When a drone is packed, its front arm swings in level against the body's flank and has to stay there until the rear arm is closed over it.
- Arm: a carbon tube, 30 mm outside, which must not be scratched. Stowed, its axis is parallel to the flank, 41.8 mm out from the wall's face and at the wall's mid-height.
- Wall: 42 mm high, with M3 threads at mid-height, 31 mm either side of the clip's middle.
- The tube arrives from straight outside. One hand pushes it in and pulls it out, on every trip.
- The hinge carries the arm's weight.
- Rain, sun, -10 to 40 °C.
- Two on each aircraft, 80 a year.

A catch with a moving part would be one more thing to break, so the clip itself is the spring: a C in PA12, powder-printed, kind to the tube and tough enough to flex on every trip.

The C has the tube's 30 bore and a wall of 1.6, and wraps 140° to each side of its back. That leaves a mouth of about 18.7, so each jaw opens some 5.6 as the tube passes. For a curved arm of 15.8 radius I estimate 1.6% strain, which nylon should bear; the snap force is to be tested. Flared lips, 32 apart at their tips, catch the tube and lead it in.

A hollow post, 22 high at the wall and 15 at the C, bridges the 41.8. The foot is 74 x 26 with two 3.4 holes outside the post, where a key reaches them. The clip is 50 long along the tube.

CAD program (CadQuery, mm):

```python
"""Arm clip. Origin on the stowed tube's axis, which is y; the mouth opens toward +x."""

import math
import cadquery as cq

MOTOR_DIAGONAL = 1510
ARM_ANGLE = 30  # from the cross axis
ARM_L = 455  # hinge pin to rotor axis
MOTOR_XY = MOTOR_DIAGONAL / 2 / math.sqrt(2)
HINGE_X = MOTOR_XY - ARM_L * math.cos(math.radians(ARM_ANGLE))
CLEAR = {3: 3.4, 4: 4.5, 5: 5.5}  # ISO 273 medium
PIN_Y = 8
TUBE_D = 30
WALL_X = 110
CLIP_X = HINGE_X + PIN_Y * (math.sin(math.radians(ARM_ANGLE)) + 1)  # axis of a stowed tube
CLIP_T, CLIP_WRAP, CLIP_LIP, CLIP_POST = 1.6, 140, (21, 17), (22, 14)
CLIP_W, CLIP_FOOT, CLIP_SCREWS = 50, (74, 26), (-31, 31)  # along the flank

foot, mid = WALL_X - CLIP_X, (TUBE_D + CLIP_T) / 2
jaw = cq.Vector(-mid * math.cos(math.radians(CLIP_WRAP)), mid * math.sin(math.radians(CLIP_WRAP)))
post = [
    (foot, CLIP_POST[0] / 2),
    (-TUBE_D / 3, CLIP_POST[1] / 2),
    (-TUBE_D / 3, -CLIP_POST[1] / 2),
    (foot, -CLIP_POST[0] / 2),
]
mouth = [(0, 0), (2 * jaw.x, -2 * jaw.y), (2 * TUBE_D, 0), (2 * jaw.x, 2 * jaw.y)]

profile = (
    cq.Sketch()
    .polygon(post + post[:1])
    .wires()
    .offset(-CLIP_T, mode="s")
    .reset()
    .circle(TUBE_D / 2 + CLIP_T)
    .circle(TUBE_D / 2, mode="s")
    .polygon(mouth + mouth[:1], mode="s")
)
for side in (1, -1):  # lips that lead the tube in
    root, tip = cq.Vector(jaw.x, side * jaw.y), cq.Vector(CLIP_LIP[0], side * CLIP_LIP[1])
    lip, centre = tip - root, (root + tip) * 0.5
    angle = math.degrees(math.atan2(lip.y, lip.x))
    profile = profile.push([(centre.x, centre.y)]).slot(lip.Length, CLIP_T, angle).reset()
profile = profile.clean()

plate = (
    cq.Workplane("YZ", origin=(foot, 0, 0))
    .rect(*CLIP_FOOT)
    .extrude(CLIP_T)
    .edges("|X")
    .fillet(5)
    .faces(">X")
    .workplane(origin=(0, 0, 0))
    .pushPoints([(y, 0) for y in CLIP_SCREWS])
    .hole(CLEAR[3])
)

clip = cq.Workplane("XZ").placeSketch(profile).extrude(CLIP_W / 2, both=True).union(plate)

result = clip
```
